The right-hand beam of a drone's frame joins front and rear corners and carries the tank. Origin at its middle: x aft, z up, in mm.

- It lies between cross beams 497.4 apart along x, their faces leaning 20° aft at the top.
- Outer and inner neighbours are 30 apart, upper and lower 60.
- Corner castings, outside: M5 at x ±174.5 and ±222.5, z ±14; 8 mm dowels at ±164.5 and ±232.5. A 40 x 6 nut plate goes inside. Casting, beam and nut plate are reamed together for the dowels, in the frame's jig.
- Arm holders, outside, M4: (-53.4, 10.4), (-76.6, -6.7), (53.4, -10.4), (76.6, 6.7).
- Battery guide, inside, M4: (147.1, 1.5), (180.4, -5.5).
- Top, M4: x 26, 70, 104; cable hole at 48.
- Underside, M4, 9.5 outboard: x -125, 46, 66, 130.
- Power cables run through it.
- Bending: 247 N m.
- 30,000 a year.

A closed box carries the bending and shelters the cables, and its section is the same all along, so it is extruded. Height resists the bending, so the metal goes to top and bottom: 4 mm flanges and 1.8 mm webs. That gives 32 MPa at 247 N m, and about 40 MPa where the 9 mm cable hole cuts the top flange. 6061-T6 has ample reserve.

The flanges are thick enough to be tapped M4 directly. The webs are not, so the corner castings' screws reach the nut plate inside, and the holes for arm holders and battery guide are 6 mm, for rivet nuts. The dowel holes are drawn finished, but the beam comes to the frame's jig with them undersize. There they are reamed 8 mm through casting, web and nut plate at once, as holes finished one by one would not line up for two tight dowels.

Both ends are cut at 20°, parallel to each other, and stop about half a millimetre short of the cross beams, so that the castings, not the saw cuts, set the frame's length. Paint protects it against the spray.

CAD program (CadQuery, mm):

```python
"""Side beam right."""

import math
import cadquery as cq

SIDES = (1, -1)  # right, left
FRONT_CORNER = (-265, 0, 490)  # between the two front pivots
FRAME_SPAN, BEAM_SLOPE, HINGE_TILT = 557, 12, 8
BEAM_W, BEAM_H, BEAM_WEB, BEAM_FLANGE = 30, 60, 1.8, 4
BEAM_SCREWS = [(s, t) for s in (56, 104) for t in (14, -14)]  # along and across the beam, from the pivot
BEAM_DOWELS = [(46, 0), (114, 0)]
BEAM_DOWEL = (8, 16)
CROSS_X = (-8, 28)
HOLDER_X = 200
HOSE_CLIPS, HOSE_TEE_S = {"front": -125, "rear": 130}, 56  # along the side beam
HOSE_SCREW = 9.5
HOSE_TEE_SCREWS = [(10, HOSE_SCREW), (-10, HOSE_SCREW)]
CELL_S = 48
CELL_PITCH = 22
TANK_STOP_S = 104
GUIDE_X = 168
GUIDE_SCREWS = [(-17, 580), (17, 580)]
KINK = BEAM_SLOPE + HINGE_TILT
CLEAR = {3: 3.4, 4: 4.5, 5: 5.5, 6: 6.6}
HOLDER_SCREWS = [(8, 14), (-8, -10)]  # along and across the holder, from the beam's axis


def turned(x, z, angle):
    """The point (x, z) turned about the y axis."""
    a = math.radians(angle)
    return x * math.cos(a) + z * math.sin(a), z * math.cos(a) - x * math.sin(a)


BEAM_HALF = FRAME_SPAN / 2 - (CROSS_X[1] + 0.5) / math.cos(math.radians(KINK))
lean = BEAM_H * math.tan(math.radians(KINK))

# Hole positions in the beam's frame, as (x, z)
screws = [(e * (FRAME_SPAN / 2 - s), t) for s, t in BEAM_SCREWS for e in SIDES]
dowels = [(e * (FRAME_SPAN / 2 - s), t) for s, t in BEAM_DOWELS for e in SIDES]

holder_s = FRAME_SPAN / 2 - HOLDER_X / math.cos(math.radians(KINK))
holders = []
for x, t in HOLDER_SCREWS:
    u, v = turned(x, t, KINK)
    holders += [(e * (u - holder_s), e * v) for e in SIDES]

guides = []
for x, z in GUIDE_SCREWS:
    u, v = turned(GUIDE_X + x - FRONT_CORNER[0], z - FRONT_CORNER[2], BEAM_SLOPE)
    guides.append((u - FRAME_SPAN / 2, v))

cell_screws = [(s, 0) for s in (CELL_S - CELL_PITCH, CELL_S + CELL_PITCH, TANK_STOP_S)]
hose_screws = [*HOSE_CLIPS.values(), *(HOSE_TEE_S + x for x, _ in HOSE_TEE_SCREWS)]

bore = (
    cq.Workplane("YZ")
    .rect(BEAM_W - 2 * BEAM_WEB, BEAM_H - 2 * BEAM_FLANGE)
    .extrude(300, both=True)
    .edges("|X")
    .fillet(1)
)
mitres = (
    cq.Workplane("XZ")
    .polyline([
        (-BEAM_HALF - lean, -BEAM_H),
        (BEAM_HALF - lean, -BEAM_H),
        (BEAM_HALF + lean, BEAM_H),
        (-BEAM_HALF + lean, BEAM_H),
    ])
    .close()
    .extrude(20, both=True)
)
beam = (
    cq.Workplane("YZ")
    .rect(BEAM_W, BEAM_H)
    .extrude(300, both=True)
    .edges("|X")
    .fillet(2.5)
    .cut(bore)
    .intersect(mitres)
)

outside = cq.Workplane("ZX", origin=(0, BEAM_W / 2, 0))
inside = cq.Workplane("XZ", origin=(0, -BEAM_W / 2, 0))
top = cq.Workplane("XY", origin=(0, 0, BEAM_H / 2))
bottom = cq.Workplane("YX", origin=(0, 0, -BEAM_H / 2))

beam = beam.copyWorkplane(outside).pushPoints([(z, x) for x, z in screws]).hole(CLEAR[5], 4)
beam = (
    beam.copyWorkplane(outside)
    .pushPoints([(z, x) for x, z in dowels])
    .cskHole(BEAM_DOWEL[0], BEAM_DOWEL[0] + 0.8, 90, 4)
)

# for rivet nuts
beam = beam.copyWorkplane(outside).pushPoints([(z, x) for x, z in holders]).cskHole(6, 7, 90, 4)
beam = beam.copyWorkplane(inside).pushPoints(guides).cskHole(6, 7, 90, 4)

# M4 threads and the cable hole through the flanges
beam = beam.copyWorkplane(top).pushPoints(cell_screws).hole(4, 6)
beam = beam.copyWorkplane(top).pushPoints([(CELL_S, 0)]).hole(9, 5)
beam = beam.copyWorkplane(bottom).pushPoints([(HOSE_SCREW, s) for s in hose_screws]).hole(4, 6)

result = beam
```
